A folded steel switch box for indoor use, IP54, needs its left end closed, 500 times a year. The wall stands inside a shell that is 395 mm high inside and 268 deep from the inside of its back to the front of its rims. Those rims leave 350 mm between them, and the wall must continue them as a 24 mm wide seat for the door gasket.

Load cables leave here. A blank aluminium plate, 350 high x 206, covers the exit, centred at mid-height and 124 mm from the back. Four M8 rivet nuts (11.3 mm holes) hold it, 152 above and below that centre and 89 to front and back. The fitter needs at least 230 x 140 clear for single-core cables of one circuit, up to 530 A. Hinge ribs 4 mm thick run from front to back on the inner face, 171 below and 173 above mid-height, each bringing about 50 N from the door.

Two things shape this wall: a large cable exit and an unbroken gasket seat. It is 1.5 mm DC01 steel, laser cut and folded once, then welded into the shell and powder coated.

The upright face is 395 x 266.5 with corners rounded 1.5 to sit in the shell's bends; the blank is about 23 mm deeper, for the flange. Its front edge folds inward 24 mm. That flange is 349.6 long, so it drops between the shell's rims with 0.2 mm at each end. Reliefs at the front corners let it fold freely. The welds must fill these reliefs and the 0.2 mm gaps, and be ground flush on the seat, or dust and water get past the gasket.

The exit is one opening of 260 x 156 with 10 mm corners. All conductors of the circuit pass through it together, so their fields largely cancel in the steel round it. Separate steel holes for single-cores would heat. The cover plate overlaps the opening by 45 mm above and below and 25 at the sides, enough for a gasket. The rivet nut holes stand beyond the opening's ends and clear of the hinge ribs, which stiffen the wall where the door pulls.

CAD program (build123d, mm):

```python
"""Left wall."""

from math import radians, tan
from build123d import *

DOOR_H = 406
SHEET = 1.5
BOX_H = DOOR_H - 8
SIDE = BOX_H / 2 - SHEET
DEPTH = 268
RIM = 24
PM = (-1, 1)
RIVET_HOLE = 11.3
END_SCREW_Y = 152
END_OPENING = (260, 156)
END_PLATE_Z = 124
END_SCREWS = [(END_SCREW_Y * i, 89 * j) for i in PM for j in PM]


def span(size, middle=0):
    return middle - size / 2, middle + size / 2


def pad(x, y, z, draft=0, r=0, blend=0, mode=Mode.ADD):
    """A rectangle extruded from z[0] to z[1], drafted that way; r rounds its corners, blend its far end."""
    with BuildPart(mode=Mode.PRIVATE) as feature:
        with BuildSketch() as outline:
            Rectangle(abs(x[1] - x[0]), abs(y[1] - y[0]))
            if r:
                fillet(outline.vertices(), r)
        extrude(amount=abs(z[1] - z[0]), taper=draft)
        if blend:
            fillet(feature.edges().group_by(Axis.Z)[-1], blend)
    add(Pos(sum(x) / 2, sum(y) / 2, z[0]) * Rot(180 * (z[1] < z[0]), 0, 0) * feature.part, mode=mode)


def pocket(x, y, z, draft=0, r=0, blend=0):
    pad(x, y, z, draft, r, blend, Mode.SUBTRACT)


def holes(d, places=((0, 0),), z=(-300, 300), plane=Plane.XY):
    with Locations(*[plane.location * Pos(x, y, sum(z) / 2) for x, y in places]):
        Cylinder(d / 2, abs(z[1] - z[0]), mode=Mode.SUBTRACT)


def folded(plane, points, t, width, r=None):
    """A strip bent along its middle line, with an inside radius of one thickness unless given."""
    points = [plane.from_local_coords(p) for p in points]
    with BuildLine() as path:
        here = points[0]
        for corner, following in zip(points[1:], points[2:]):
            into, out = (corner - here).normalized(), (following - corner).normalized()
            setback = ((r or t) + t / 2) * tan(radians(into.get_angle(out)) / 2)
            Line(here, corner - into * setback)
            here = corner + out * setback
            TangentArc(corner - into * setback, here, tangent=into)
        Line(here, points[-1])
    with BuildSketch(Plane(points[0], x_dir=plane.z_dir, z_dir=points[1] - points[0])) as section:
        Rectangle(width, t)
    sweep(section.sketch, path.wire())


def end_wall():
    """Stands inside the shell, its outer face on x = 0 and its rim toward +x; y runs up from mid-height, z forward from the inside of the shell's back."""
    rim, relief = BOX_H - 2 * RIM - 0.4, DEPTH - 4
    with BuildPart() as wall:
        with BuildSketch(Plane.YZ):
            RectangleRounded(2 * SIDE, DEPTH - SHEET, SHEET, align=(Align.CENTER, Align.MIN))
        extrude(amount=SHEET)
        pocket((0, SHEET), span(rim + 2 * SHEET), (relief, DEPTH))
        folded(Plane.XZ, [(SHEET / 2, relief), (SHEET / 2, DEPTH - SHEET / 2), (RIM, DEPTH - SHEET / 2)], SHEET, rim)
    return wall.part


face = Plane.YZ.shift_origin((0, 0, END_PLATE_Z))
with BuildPart() as wall:
    add(end_wall())
    with BuildSketch(face):
        RectangleRounded(*END_OPENING, 10)
    extrude(amount=SHEET, mode=Mode.SUBTRACT)
    holes(RIVET_HOLE, END_SCREWS, plane=face)

result = wall.part
```
